One folding arm of a quadcopter, 100,000 a year. Datum: hinge axis, on the pad the arm turns on; x toward the motor, z up, angles anticlockwise from above.

- Hinge: 3.8 mm post; ribs overhead at z 6.0; pocket radius 6.15.
- The arm folds 118° anticlockwise. The body stops its neck at both ends: on the −y side when open, on the +y side when folded. A leaf spring's nose, free at 4.65 from the axis and able to retreat to 5.9, presses at 215° when open and at 97° when folded. It must hold both ends.
- Motor: axis at x 68, leaning 5° outward; seat at z 4.3; foot 14 across, three M1.6 holes on a 9.6 circle. The 20 mm bell turns 1.8 above the seat.
- Three 0.8 mm leads run from motor to hinge and leave upward there.
- A separate cover, 1.1 thick, closes the underside; 1.4 mm screws at (16.2, −0.45), (69.3, ±6.8). It carries the landing leg, 4 × 8.6 at its root round x 75.3, which passes through the cup's wall and reaches the ground 30 mm below the datum.

Lift is 0.76 N and motor torque 7.4 mN·m. The boxed craft is dropped 1 m.

Flight loads are small: 0.76 N at 68 mm is 52 N·mm. Knocks and the wearing hinge decide, so I take PA6-GF30. It is injection moulded as a channel open below; the leads drop in, and the two mould halves part along z.

The beam is 8 mm wide with walls of about 1.05 mm and a bevelled back. It sweeps into a 20 mm cup whose rim stays 0.3 mm under the bell.

The eye is 10 mm across and 5.8 high, leaving 0.2 mm under the ribs. Between the two spring positions a lobe rises to a radius of 5.85. The nose climbs it during folding and drops behind either flank, which holds the arm. A chamfer on top leads the nose in.

The sleeve round the post is 5.9 mm across. That leaves a 1 mm groove inside the eye's wall for the leads, which rise through a curved slot in its top.

The part in FreeCAD (millimetres):

```python
"""Front right arm."""

import math
import FreeCAD as App
import Part
from FreeCAD import Vector

WALL = 1.1
DRAFT = 0.8
PLAY = 0.3                          # running clearance on a moulded diameter
ARM_PILOT = 1.2                     # for a small screw in glass-filled nylon
LENGTH, SIDE, BACK, NECK, STEP = 68.0, -3.5, 4.5, -1.3, 9.2
ROOT_H, TIP_H, BEVELS = 7.7, 7.5, (2.2, 0.6)
CANT, EXIT = 5, 195                 # CANT: how far the motor leans outward; EXIT: where its leads leave the eye
EYE_R, EYE_H, EYE_LEAD, POST_D, SLEEVE_D = 5.0, 5.8, 0.5, 3.8, 5.9
LOBE_R, LOBE_CORNER, LOBE = 5.85, 0.4, (96, 112, 208.5, 213)    # LOBE: where it starts to rise, is up, starts to fall and is down
CUP_R, CUP_DROP, CUP_BLEND, SEAT_Z = 10.0, 1.6, 9.0, 4.3
ARM_WALL, NECK_R = 1.05, 2.0
LEAD_GROOVE = (SLEEVE_D / 2 + EYE_R - ARM_WALL) / 2     # radius at which the leads pass round the sleeve
LEG_TOP = (4.0, 8.6)
TUBE_D = 6.0
FOOT_CIRCLE = 9.6
M16 = 1.6
LEAD_D = 0.8
SHARP = 0.001                       # radius at the foot of a corner that widens upward


def lean(height, angle=DRAFT):
    return abs(height) * math.tan(math.radians(angle))


def rectangle(x0, x1, y0, y1, r=0):
    (x0, x1), (y0, y1) = sorted((x0, x1)), sorted((y0, y1))
    return [(x0, y0, r), (x1, y0, r), (x1, y1, r), (x0, y1, r)]


def inset(points, d):
    """An anticlockwise outline, moved inward by d."""
    moved = []
    for k, (x, y, r) in enumerate(points):
        p = Vector(x, y, 0)
        before, after = points[k - 1], points[(k + 1) % len(points)]
        a = (p - Vector(before[0], before[1], 0)).normalize()
        b = (Vector(after[0], after[1], 0) - p).normalize()
        p = p + Vector(-a.y - b.y, a.x + b.x, 0) * (d / (1 + a.dot(b)))
        moved.append((p.x, p.y, r and max(r - math.copysign(1, a.cross(b).z) * d, 0.25)))
    return moved


def line(p, q):
    return Part.LineSegment(p, q).toShape()


def arc(p, q, r):
    return Part.Arc(p, q, r).toShape()


def bend(centre, p, q):
    """The short arc about a centre from p to q."""
    middle = ((p - centre) + (q - centre)).normalize() * (p - centre).Length
    return arc(p, centre + middle, q)


def sketch(points, z=0.0):
    """The wire along an outline of lines and rounded corners."""
    spots, runs = [Vector(x, y, z) for x, y, _ in points], []
    for k, p in enumerate(spots):
        r = points[k][2]
        a = (p - spots[k - 1]).normalize()
        b = (spots[(k + 1) % len(spots)] - p).normalize()
        if r:
            half = math.acos(a.dot(b)) / 2
            reach = r * math.tan(half)
            middle = p + (b - a).normalize() * (r / math.cos(half) - r)
            start, end = p - a * reach, p + b * reach
            runs.append((start, arc(start, middle, end), end))
        else:
            runs.append((p, None, p))
    edges = []
    for (_, edge, end), (start, _, _) in zip(runs, runs[1:] + runs[:1]):
        if edge is not None:
            edges.append(edge)
        edges.append(line(end, start))
    return Part.Wire(edges)


def slab(points, z0, z1):
    return Part.Face(sketch(points, z0)).extrude(Vector(0, 0, z1 - z0))


def slab_along_y(points):
    """Drawn in x and z, right across the arm."""
    return slab(points, -15, 15).rotated(Vector(0, 0, 0), Vector(1, 0, 0), 90)


def block(x0, x1, y0, y1, z0, z1, r=0):
    return slab(rectangle(x0, x1, y0, y1, r), z0, z1)


def drafted(points, z0, z1):
    """A wall or pocket that has this outline at z0 and narrows toward z1."""
    return Part.makeLoft([sketch(points, z0), sketch(inset(points, lean(z1 - z0)), z1)], True, True)


def polar(radius, angle):
    return Vector(radius * math.cos(math.radians(angle)), radius * math.sin(math.radians(angle)), 0)


def arm_plan(z, depth, start, neck_r):
    """Neck, beam and motor cup seen from above, or the outline that deep inside them."""
    outline = inset([(start, NECK, 0), (STEP - 1.2, NECK, 0), (STEP, SIDE, 0),
                     (LENGTH, SIDE, 0), (LENGTH, BACK, 0), (start, BACK, 0)], depth)
    first, neck, step, _, _, last = [Vector(x, y, 0) for x, y, _ in outline]
    a, b = (neck - first).normalize(), (step - neck).normalize()
    reach = neck_r * math.tan(math.acos(a.dot(b)) / 2)
    p, q = neck - a * reach, neck + b * reach

    cup = Vector(LENGTH, 0, 0)
    ends = []
    for y, edge in ((SIDE - CUP_BLEND, SIDE + depth), (BACK + CUP_BLEND, BACK - depth)):
        centre = Vector(LENGTH - math.sqrt((CUP_R + CUP_BLEND) ** 2 - y ** 2), y, 0)
        on_cup = centre + (cup - centre) * ((CUP_BLEND + depth) / (CUP_R + CUP_BLEND))
        ends.append((centre, Vector(centre.x, edge, 0), on_cup))
    (c1, s1, t1), (c2, s2, t2) = ends

    wire = Part.Wire([
        line(first, p),
        bend(p - Vector(0, neck_r, 0), p, q),
        line(q, step),
        line(step, s1),
        bend(c1, s1, t1),
        arc(t1, Vector(LENGTH + CUP_R - depth, 0, 0), t2),
        bend(c2, t2, s2),
        line(s2, last),
        line(last, first),
    ])
    return wire.translated(Vector(0, 0, z))


def eye_plan(z, d):
    """The room in the eye and its mouth toward the beam, drawn in by d."""
    r = EYE_R - ARM_WALL
    x, y = 1 + ARM_WALL, NECK + ARM_WALL
    back = Vector(x, math.sqrt(r ** 2 - x ** 2), 0)
    neck = Vector(math.sqrt(r ** 2 - y ** 2), y, 0)
    p0, p1 = Vector(5, y + d, 0), Vector(5, 3.8, 0)
    p2, p3 = Vector(x + d, 3.8, 0), Vector(x + d, back.y, 0)
    p4, p5 = back * ((r - d) / r), neck * ((r - d) / r)
    p6 = neck + Vector(0, d, 0)
    wire = Part.Wire([
        line(p0, p1),
        line(p1, p2),
        line(p2, p3),
        bend(back, p3, p4),
        arc(p4, Vector(d - r, 0, 0), p5),
        bend(neck, p5, p6),
        line(p6, p0),
    ])
    return wire.translated(Vector(0, 0, z))


def arm_back(depth=0.0):
    """The bevelled back of the beam, above the level of eye and cup, or the room that deep under it."""
    slim, rise = lean(EYE_H + CUP_DROP) + depth * 1.05, ROOT_H - EYE_H
    start, end = STEP + 1.1 + depth * 1.2, LENGTH - CUP_R - 0.6 - depth * 1.2
    low = rectangle(start, end, SIDE + slim, BACK - slim)
    high = rectangle(start + 2 * rise - 3, end - 1.6, SIDE + slim + BEVELS[0] - 0.2 * depth, BACK - slim - BEVELS[1] + 0.2 * depth)
    roof = [Vector(x, y, (ROOT_H if x < LENGTH / 2 else TIP_H) - depth) for x, y, _ in high]
    return Part.makeLoft([sketch(low, EYE_H - depth * 1.1), Part.makePolygon(roof + roof[:1])], True, True)


def arm_underside():
    """What lies under the arm, seen from the side: the beam sweeps down into the cup."""
    x = LENGTH - CUP_R
    return [(-30, -20, 0), (x + 50, -20, 0), (x + 50, -CUP_DROP, 0), (x + 1, -CUP_DROP, 12), (x - 6, 0, 12), (-30, 0, 0)]


def over_seat(d, z):
    """A round room in the cup, from a floor that lies z over the motor's seat."""
    room = Part.makeCylinder(d / 2, EYE_H + 2, Vector(LENGTH, 0, 0))
    above = Part.makeBox(60, 60, 30, Vector(-30, -30, z))
    return room.common(above.transformed(seat.toMatrix()))


def eye_slot():
    """The motor's leads rise through the eye's top, where folding hardly changes their way to the body"""
    half, start, end = (LEAD_D + 0.3) / 2, EXIT - 36, EXIT + 17
    inner, outer, middle = LEAD_GROOVE - half, LEAD_GROOVE + half, (start + end) / 2
    first, last = polar(LEAD_GROOVE, start), polar(LEAD_GROOVE, end)
    slot = Part.Wire([
        arc(polar(outer, start), polar(outer, middle), polar(outer, end)),
        arc(polar(outer, end), last + polar(half, end + 90), polar(inner, end)),
        arc(polar(inner, end), polar(inner, middle), polar(inner, start)),
        arc(polar(inner, start), first + polar(half, start - 90), polar(outer, start)),
    ])
    return Part.Face(slot.translated(Vector(0, 0, EYE_H - WALL))).extrude(Vector(0, 0, WALL))


def lobe_corner(foot, top, lobe):
    """Centre of the rounding between a flank and the lobe, and its ends on the two."""
    u = (top - foot).normalize()
    n = Vector(-u.y, u.x, 0)
    if foot.dot(n) > 0:
        n = n * -1
    m = foot + n * LOBE_CORNER
    along = m.dot(u)
    t = -along + math.sqrt(along ** 2 - m.dot(m) + (lobe - LOBE_CORNER) ** 2)
    centre = m + u * t
    return centre, centre - n * LOBE_CORNER, centre * (lobe / (lobe - LOBE_CORNER))


def cam_plan(z, depth):
    """The eye with its detent lobe at the height z, drawn in by depth."""
    eye, lobe, turn = EYE_R - depth, LOBE_R - depth, math.degrees(depth / EYE_R) / 2
    start, up, down, end = [angle + s * turn for angle, s in zip(LOBE, (1, 1, -1, -1))]
    first, last = polar(eye, start), polar(eye, end)
    c1, flank1, top1 = lobe_corner(first, polar(lobe, up), lobe)
    c2, flank2, top2 = lobe_corner(last, polar(lobe, down), lobe)
    wire = Part.Wire([
        arc(last, polar(eye, (end + start + 360) / 2), first),
        line(first, flank1),
        bend(c1, flank1, top1),
        bend(Vector(0, 0, 0), top1, top2),
        bend(c2, top2, flank2),
        line(flank2, last),
    ])
    return wire.translated(Vector(0, 0, z))


cover_screws = [(STEP + 7, SIDE + 3.05), (LENGTH + 1.3, 6.8), (LENGTH + 1.3, -6.8)]
motor_screws = [polar(FOOT_CIRCLE / 2, a) for a in (0, 120, 240)]

# the motor's seat leans about the middle of the cup's rim
seat = App.Placement(Vector(LENGTH, 0, EYE_H), App.Rotation(Vector(0, 1, 0), CANT)) * App.Placement(Vector(0, 0, SEAT_Z - EYE_H), App.Rotation())
rim, rise = LENGTH - CUP_R, lean(CUP_R, CANT)

# channel, with the motor's seat, and the bosses and ribs that carry the cover
top = EYE_H - WALL
slim = lean(top + CUP_DROP)
channel = Part.makeLoft([arm_plan(-CUP_DROP, ARM_WALL, 3, SHARP), arm_plan(top, ARM_WALL + slim, 3, slim)], True, True)
eye_room = Part.makeLoft([eye_plan(-CUP_DROP, SHARP), eye_plan(top, slim)], True, True)
back_wall = Part.Face(Part.makePolygon([
    Vector(2, BACK - ARM_WALL, -CUP_DROP),
    Vector(2, 5, -CUP_DROP),
    Vector(2, 5, top),
    Vector(2, BACK - ARM_WALL - slim, top),
    Vector(2, BACK - ARM_WALL, -CUP_DROP),
])).extrude(Vector(4, 0, 0))
channel = channel.fuse(eye_room.cut(back_wall)).removeSplitter()
channel = channel.fuse(arm_back(WALL)).removeSplitter()
x, y = cover_screws[0]
channel = channel.cut(drafted(rectangle(x - 1.7, x + 1.7, SIDE - 2, y + 1.65, 1.6), ROOT_H, WALL))
channel = channel.cut(over_seat(2 * CUP_R - 1, -WALL))
for x, y in cover_screws[1:]:
    channel = channel.cut(block(x - 1.7, x + 1.7, y - math.copysign(1.7, y), y + math.copysign(2.5, y), WALL, SEAT_Z, r=0.5))
    channel = channel.cut(block(rim - 1, rim + 3.4, math.copysign(2.5, y), math.copysign(3.6, y), WALL, EYE_H))
channel = channel.removeSplitter()

body_top = EYE_H + 2 * rise
part = Part.makeLoft([
    arm_plan(-CUP_DROP, 0, 1, NECK_R),
    arm_plan(body_top, lean(body_top + CUP_DROP), 1, NECK_R + lean(body_top + CUP_DROP)),
], True, True)
# the slanting rim of the cup
part = part.cut(slab_along_y([(-10, EYE_H, 0), (rim - 2, EYE_H, 0), (rim, EYE_H + rise, 0), (rim + 3 * CUP_R, EYE_H - 2 * rise, 0), (rim + 3 * CUP_R, 12, 0), (-10, 12, 0)]))
eye = Part.makeLoft([cam_plan(0, 0), cam_plan(EYE_H - EYE_LEAD, lean(EYE_H, 0.6)), cam_plan(EYE_H, EYE_LEAD)], True, True)       # its chamfer leads the spring's nose in
part = part.fuse(eye).removeSplitter()
part = part.fuse(arm_back()).removeSplitter()
part = part.cut(channel)
part = part.cut(slab_along_y(arm_underside()))
# a front arm's leg comes through the cup's wall, and stands under it
half = LEG_TOP[1] / 2 + 0.3
part = part.cut(drafted(rectangle(LENGTH + 7.2, LENGTH + CUP_R + 1, -half, half), -CUP_DROP, WALL))

# hinge sleeve, motor seat and screw holes
part = part.fuse(Part.makeCone(SLEEVE_D / 2, SLEEVE_D / 2 + lean(EYE_H - WALL, 0.6), EYE_H - WALL)).removeSplitter()
part = part.cut(eye_slot())
bore = (POST_D + PLAY - 0.1) / 2
part = part.cut(Part.makeCone(bore + lean(EYE_H, 0.6), bore, EYE_H))
part = part.cut(Part.makeCone(bore - 0.1, bore + 0.3, 0.4, Vector(0, 0, EYE_H - 0.4)))
part = part.cut(over_seat(2 * (CUP_R - ARM_WALL - 0.15), 0))
for x, y in cover_screws:
    part = part.cut(Part.makeCylinder(ARM_PILOT / 2, SEAT_Z + 1.2 - WALL, Vector(x, y, WALL)))
for spots, d in (([Vector(0, 0, 0)], TUBE_D - 0.8), (motor_screws, M16 + 0.3)):
    for spot in spots:
        p = seat.multVec(spot + Vector(0, 0, -WALL / 2))
        part = part.cut(Part.makeCylinder(d / 2, EYE_H, Vector(p.x, p.y, 0)))
part = part.cut(block(LENGTH - 8.2, LENGTH - 4.7, -1.9, 1.9, 0, EYE_H, r=0.6))

result = part.removeSplitter()
Part.show(result)
```
